Carries two zoom lenses up and down in a surgical camera. Positions are (x,y) from the barrel's axis; the barrel's bore is 50 mm.

- Lenses: 8 mm in diameter, 4 mm thick at the rim, at (0,±7.5); 7 mm must stay clear.
- Guide rod, 3 mm, at (11,-15), with a bronze bush 5 mm outside and 20 mm long. A spring on this rod pushes up with 0.4 to 0.8 N.
- Second rod, 3 mm, at (-11,15), only to stop rotation.
- Lead screw M3 at (13,-9) moves it over 14.5 mm.
- Keep clear of neighbours' bushes, 5 mm, at (-11,-15) and (11,15); of screws, 3 mm, at (-13,-9) and (13,9); and of light guides, 3 mm, at (±17,0).
- No stray reflections; sealed, clean space.
- Quantity: 200 a year.

Lens seats, bush bore and thread must agree to a few hundredths, so all are cut from one aluminium plate on a carrier, which is then faced off. Black anodising keeps reflections down.

The plate is 8 mm thick. Its body is an oval of 34 × 21 mm, which passes between the neighbours' bushes and the light guides. Lugs reach out to the two rods and the screw. Inner corners have 2.2 mm radius for the cutter.

The screw works 6.3 mm from the guide rod, and the bush is 20 mm long, so the slide can't jam. The second rod runs in a slot that points at the first; it stops rotation without forcing the spacing.

Each lens sits in an 8.03 mm seat, 4 mm deep, on a 0.5 mm ledge. The ledge is only 0.6 mm thick, and the bore opens again below it, so slanting light isn't clipped. With its bush and lenses the slide weighs about 17 g, or 0.17 N, less than the spring's push.

The model, in CadQuery:

```python
"""Zoom slide."""

import math
import cadquery as cq

SLIDE_THICK = 8
STEREO_BASE = 15
ROD_AT = (11, 15)
LEAD_SCREW_AT = (13, 9)
SLIDE_RIM = 1.5
ROD_BORE = 3.03
GUIDE_BUSH = (5, 20)
OBJECTIVE = (31, 2.5, 5)
OVAL_WIDTH = 18
ZOOM_LENS = (8, 2, 4)
LENS_PLAY = 0.03
LENS_LEDGE = 0.5
ZOOM_LAND = 0.6
PIN_PRESS = 0.02

SIDES = (-1, 1)
STEREO = [(0, side * STEREO_BASE / 2) for side in SIDES]
SLIDE_ROD = (ROD_AT[0], -ROD_AT[1])
COMMON_ROD = (-ROD_AT[0], ROD_AT[1])
ZOOM_SCREW = (LEAD_SCREW_AT[0], -LEAD_SCREW_AT[1])


def lens_seat(glass):
    """Diameters of the bored seat, and of the aperture under it."""
    return glass[0] + LENS_PLAY, glass[0] - 2 * LENS_LEDGE


def slide_outline():
    """An oval with two lugs: one for its own rod and screw, one for the common rod."""
    blank = (
        cq.Workplane("XY")
        .slot2D(OBJECTIVE[0] + 2 * SLIDE_RIM, OVAL_WIDTH + 2 * SLIDE_RIM, 90)
        .extrude(SLIDE_THICK)
    )
    for (x, y), radius in ((SLIDE_ROD, 4.4), (ZOOM_SCREW, 3.4), (COMMON_ROD, 4.4)):
        lug = (
            cq.Workplane("XY")
            .center(x / 2, y / 2)
            .slot2D(math.hypot(x, y) + 2 * radius, 2 * radius, math.degrees(math.atan2(y, x)))
            .extrude(SLIDE_THICK)
        )
        blank = blank.union(lug)
    wire = blank.faces("<Z").wires().val()
    return wire.offset2D(2.2)[0].offset2D(-2.2)[0]  # leaves the mill's radius in the corners


def rod_slot():
    """Points at the slide's own rod, so that the common rod only keeps it from turning."""
    x, y = COMMON_ROD[0] - SLIDE_ROD[0], COMMON_ROD[1] - SLIDE_ROD[1]
    return (
        cq.Workplane("XY")
        .center(*COMMON_ROD)
        .slot2D(4.5, ROD_BORE, math.degrees(math.atan2(y, x)))
        .extrude(SLIDE_THICK)
    )


glass = ZOOM_LENS
land = ZOOM_LAND
seat, aperture = lens_seat(glass)
depth = max(glass[1:])

carrier = cq.Workplane("XY").add(slide_outline()).toPending().extrude(SLIDE_THICK)
carrier = carrier.cut(rod_slot())

# lens seats from above, opened up again below the land
carrier = (
    carrier.faces(">Z")
    .workplane(origin=(0, 0, 0))
    .pushPoints(STEREO)
    .cboreHole(aperture, seat, depth)
)
carrier = carrier.cut(
    cq.Workplane("XY")
    .pushPoints(STEREO)
    .circle(glass[0] / 2)
    .extrude(SLIDE_THICK - depth - land)
)

carrier = (
    carrier.faces(">Z")
    .workplane(origin=(0, 0, 0))
    .pushPoints([SLIDE_ROD])
    .hole(GUIDE_BUSH[0] - PIN_PRESS)
)
carrier = (
    carrier.faces(">Z")
    .workplane(origin=(0, 0, 0))
    .pushPoints([ZOOM_SCREW])
    .hole(3)  # tapped M3 for the lead screw
)

result = carrier
```
